Two 3 mm motor leads pass through a hollow steel axle into a robot's wrist and flex there each time it swings, up to 90° either way; this sleeve keeps them off the steel. The axle's bore is 15 mm and it is 26.5 mm long from its outer face, where the bore opens at 45° to 21 mm over the first 3 mm. Outside, the leads turn sharply to the side under a cover, and inside they enter a motor whose outlet begins 32 mm from that outer face; the place is dry and indoors, at 0 to 40 °C, and 600 sleeves are needed a year.

Moving insulation wants a smooth, slippery edge at both ends, so the sleeve is acetal, turned from both ends.

A wall of 1.5 mm leaves a 12 mm bore, twice the width of the two leads side by side, so they can twist freely. The outside is 15.08 mm, a press fit of 0.08 mm in the axle, and its inner end tapers to start the press.

At the outer end a bell fills the axle's 45° mouth. It stops the sleeve at the right depth and keeps it from creeping inward. Inside the bell the bore widens from 12 to 19.4 mm in two slopes, which eases the leads round their turn. The bell stands 1 mm proud, so they don't reach the steel rim.

At the inner end the sleeve runs 0.5 mm past the axle and is eased there too. That leaves 5 mm to the motor's outlet.

CAD program (CadQuery, mm):

```python
"""Wrist stub liner."""

import cadquery as cq

LEAD_IN = 0.5
LINER_GRIP = 0.08
B6804_WIDTH = 7  # the bearing on the axle
IDLER_REACH, IDLER_BORE = 16.5, 15
STUB_FLANGE, LINER_WALL = 3, 1.5


def liner_section(idler_bore, reach, bearing_width):
    """Outside and bore (r, z) of the sleeve that keeps the leads off the axle's steel; its bell seats in the axle's mouth.
    z points outward, and z = 0 is where that mouth begins, 3 mm inside the axle's outer face."""
    r, bore, end = (idler_bore + LINER_GRIP) / 2, idler_bore / 2 - LINER_WALL, -reach - bearing_width - LEAD_IN
    rim, top = idler_bore / 2 + STUB_FLANGE, STUB_FLANGE + 1
    return ([(r - 0.3, end), (r, end + 1), (r, LINER_GRIP / 2), (rim, STUB_FLANGE), (rim, top)],
            [(bore + LEAD_IN, end), (bore, end + 1.5), (bore, -2), (bore + 1.2, 1), (rim - 0.8, top)])


outside, inside = liner_section(IDLER_BORE, IDLER_REACH, B6804_WIDTH)
result = (
    cq.Workplane("XZ")
    .polyline(outside + inside[::-1])
    .close()
    .revolve(360, (0, 0, 0), (0, 1, 0))
)
```
